The output face of a robot wrist, to which tools are bolted.

- Datum: tool face at z 0, on the turning axis; the wrist lies towards −z.
- Tool side: ISO 9409-1-200-6-M12, that is six M12 on a 200 circle, a 125 recess and a 12 pin hole at 100 radius.
- Wrist side: reducer output with its face at z −31, 160 across, twelve M12 threads on a 100 circle.
- The reducer's fixed case begins at z −41.
- The reducer is open in its middle; a 40 × 7 cap must shut its grease in, and has to be fitted from the tool side.
- A 6 mm gauge pin enters the rim for setting the axis's zero.
- Load: 400 kg, tilting moment 2,200 N m at the face, twist 4,310 N m at peak.
- Quantity: 150 a year.

This is a round plate between two fixed bolt circles, so I turn it from a sawn slice of C45 and drill it on the mill. Steel gives the M12 threads, 22 deep, strength for repeated tool changes. It is blackened, which does not change the fits.

The disc is 248 across, which leaves 18 of metal outside the tool threads. A 6 deep rim at the back fits over the 160 output and centres the flange on it. It ends at z −37, 4 clear of the fixed case.

The twelve inner screws are reached through the 125 recess, which is 8 deep. Their counterbores go 13 deeper, so the 12 high heads stay below its floor, with 10 of steel under them. At 65 kN each and a friction of 0.15 they grip with 12 × 65,000 × 0.05 × 0.15 = 5,850 N m, above the 4,310 peak.

A 40 bore through the middle takes the grease cap. The gauge hole is reamed into the rim.

The model, in CadQuery:

```python
"""Tool flange."""

import cadquery as cq

FLANGE_REACH = 300
LEAD_IN = 0.8
BORE_EDGE = 0.5
PITCH = {12: 1.75}
TAP_DRILL = {12: 10.2}
CLEAR = {12: 13.5}
CAP_HEAD = {12: (18, 10)}


def spun(*corners):
    """A body of revolution through (radius, height) about Z."""
    return cq.Workplane("XZ").polyline(corners).close().revolve(360, (0, 0, 0), (0, 1, 0))


def tapped(size, depth):
    r, core = size / 2, TAP_DRILL[size] / 2
    drill_depth = depth + 3 * PITCH[size]
    return spun((0, 0.5), (r, 0.5), (r, -depth), (core, -depth), (core, -drill_depth), (0, -drill_depth - 0.6 * core)).val()


def reamed(d, depth):
    r, drill_depth = d / 2, depth + 2
    return spun((0, 0.5), (r, 0.5), (r, -drill_depth), (0, -drill_depth - 0.6 * r)).val()


def gauge_hole():
    """One of two holes on either side of a joint; a gauge with two pins enters both at that joint's mastering angle only"""
    return reamed(6, 8)


J6_FACE = 215
REDUCER_FACE = 54
CARRIER = 160
FLANGE_THICK = FLANGE_REACH - J6_FACE - REDUCER_FACE
FLANGE_RADIUS = 124
TOOL_RECESS = 125
FLANGE_CAP = (40, 7)  # shuts the wrist's grease room

BACK = -FLANGE_THICK - 6
CAP_RADIUS = FLANGE_CAP[0] / 2

flange = spun(
    (FLANGE_RADIUS - LEAD_IN, BACK),
    (FLANGE_RADIUS, BACK + LEAD_IN),
    (FLANGE_RADIUS, -LEAD_IN),
    (FLANGE_RADIUS - LEAD_IN, 0),
    (TOOL_RECESS / 2 + BORE_EDGE, 0),
    (TOOL_RECESS / 2, -BORE_EDGE),
    (TOOL_RECESS / 2, -8),
    (CAP_RADIUS + BORE_EDGE, -8),
    (CAP_RADIUS, -8 - BORE_EDGE),
    (CAP_RADIUS, -FLANGE_THICK + BORE_EDGE),
    (CAP_RADIUS + BORE_EDGE, -FLANGE_THICK),
    (CARRIER / 2, -FLANGE_THICK),
    (CARRIER / 2, BACK + BORE_EDGE),
    (CARRIER / 2 + BORE_EDGE, BACK),
)

tool_tap = tapped(12, 22)
tool_pin = reamed(12, 14)
flange_gauge = gauge_hole()

flange = (
    flange.copyWorkplane(cq.Workplane("XY", origin=(0, 0, -8)))
    .polarArray(100 / 2, 15, 360, 12)
    .cboreHole(CLEAR[12], CAP_HEAD[12][0] + 2, 13)
    .copyWorkplane(cq.Workplane("XY"))
    .polarArray(200 / 2, 30, 360, 6)
    .cutEach(lambda loc: tool_tap.moved(loc), True)
    .copyWorkplane(cq.Workplane("XY"))
    .pushPoints([(100, 0)])
    .cutEach(lambda loc: tool_pin.moved(loc), True)
    .copyWorkplane(cq.Workplane("YZ", origin=(FLANGE_RADIUS, 0, -25)))
    .pushPoints([(0, 0)])
    .cutEach(lambda loc: flange_gauge.moved(loc), True)
)

result = flange
```
